Please design the lid over the dust bin of a robot vacuum. It lies flush in the top cover, and the owner pushes it to release a latch. All sizes are in mm from the body's centre and the cover's top face.

The round recess is 243.2 across and 5.5 deep. A raised tongue of the cover, 58 wide with 12 mm corners, enters from the front and ends 54 ahead of centre. The hinge axis is 126 ahead and 7 down, and can drop 0.2 in its seats. Two hinge feet lie 35.5 either side, their top faces 2.8 down, each with holes 2.7 wide and 2.8 deep at 101 and 93 ahead. They are cemented on.

The magnetic latch sits 92 behind centre. It holds a steel plate 0.5 thick under the lid and needs a 1.5 mm push there. The lid opens by 95° and must not touch the recess. Indoor use, hand loads only, 60,000 a year.

A flat, visible panel at this volume is an ABS moulding. With the hinge feet 2.8 mm down, a plain 2.8 mm plate brings the top flush.

The disc is 241.6 mm across, which leaves 0.8 mm all round, and the cut-out for the tongue keeps a gap of 0.6 mm. The hinge axis lies close to the front edge and below it, so that edge moves forward as the lid opens. A square edge would hit the recess wall. The underside is therefore bevelled inward by 1.8 mm, with only the top 0.3 mm left upright. The tightest spot is beside the tongue, where the recess rim lies 10.67 mm from the hinge axis, or 10.81 mm once the hinges hang 0.2 mm low. On a 242 mm disc with 0.6 mm upright, the foot of the upright band would turn at 10.78 mm and rub there. On this one it turns at 11.13 mm, which leaves 0.3 mm with the hinges low.

Four pegs, 2.6 mm in diameter and 2.4 mm long with tapered tips, find the hinge holes and hold position while the cement sets.

The rear edge can sink 2.7 mm before it meets the recess floor. That is 2.4 mm at the latch, enough for its 1.5 mm. A 12 mm stretch of the rear edge keeps its full thickness for the gate.

The part in FreeCAD (millimetres):

```python
"""Lid. The front is toward -y, and the cover's top face is at z = 90."""

from math import radians, tan
import FreeCAD as App
import Part
from FreeCAD import Vector

SIDES = (1, -1)  # left, right
RIB_DRAFT = 0.6
TOP_Z = 90
LID_R = 120.8  # 0.8 inside the recess, so that the front edge clears its rim on opening
LID_GAP = 0.6
LID_Z = 87.2
TONGUE_HALF, TONGUE_Y, TONGUE_CORNER = 29, -54, 12
HINGE_X = 35.5
HINGE_PEG_YS = (-101, -93)
HINGE_PEG_D = 2.6


def rectangle(x, y, z, shrink=0.0):
    """A rectangle's outline at height z, set in by shrink."""
    x0, x1 = x[0] + shrink, x[1] - shrink
    y0, y1 = y[0] + shrink, y[1] - shrink
    return Part.makePolygon([Vector(x0, y0, z), Vector(x1, y0, z), Vector(x1, y1, z), Vector(x0, y1, z), Vector(x0, y0, z)])


def tongue(grow, z):
    half, y, height = TONGUE_HALF + grow, TONGUE_Y + grow, z[1] - z[0]
    block = Part.makeBox(2 * half, y + 170, height, Vector(-half, -170, z[0]))
    corners = [e for e in block.Edges if abs(e.BoundBox.ZLength - height) < 0.01 and abs(e.CenterOfMass.y - y) < 0.01]
    return block.makeFillet(TONGUE_CORNER + grow, corners)


rim_z = TOP_Z - 0.3
rim = Part.makeCylinder(LID_R, TOP_Z - rim_z, Vector(0, 0, rim_z))
rim = rim.makeFillet(0.25, [e for e in rim.Edges if abs(e.CenterOfMass.z - TOP_Z) < 0.01])
underside = Part.makeCone(LID_R - 1.8, LID_R, rim_z - LID_Z, Vector(0, 0, LID_Z))
lid = rim.fuse(underside)
lid = lid.rotated(Vector(0, 0, 0), Vector(0, 0, 1), -90)  # the seams go to the front, where the tongue's opening removes them

# full thickness at the rear edge for the gate
rib_x, rib_y = (-6, 6), (LID_R - 3, LID_R)
shrink = (rim_z - LID_Z) * tan(radians(RIB_DRAFT))
rib = Part.makeLoft([rectangle(rib_x, rib_y, LID_Z, shrink), rectangle(rib_x, rib_y, rim_z)], True, True)
lid = lid.fuse(rib).removeSplitter()

lid = lid.cut(tongue(LID_GAP, (LID_Z - 1, TOP_Z + 1)))

pegs = []
for s in SIDES:
    for y in HINGE_PEG_YS:
        r = HINGE_PEG_D / 2
        pegs.append(Part.makeCylinder(r, 2.4, Vector(s * HINGE_X, y, LID_Z - 1.9)))
        pegs.append(Part.makeCone(r - 0.5 * tan(radians(40)), r, 0.5, Vector(s * HINGE_X, y, LID_Z - 2.4)))
lid = lid.multiFuse(pegs).removeSplitter()

result = lid
Part.show(result)
```
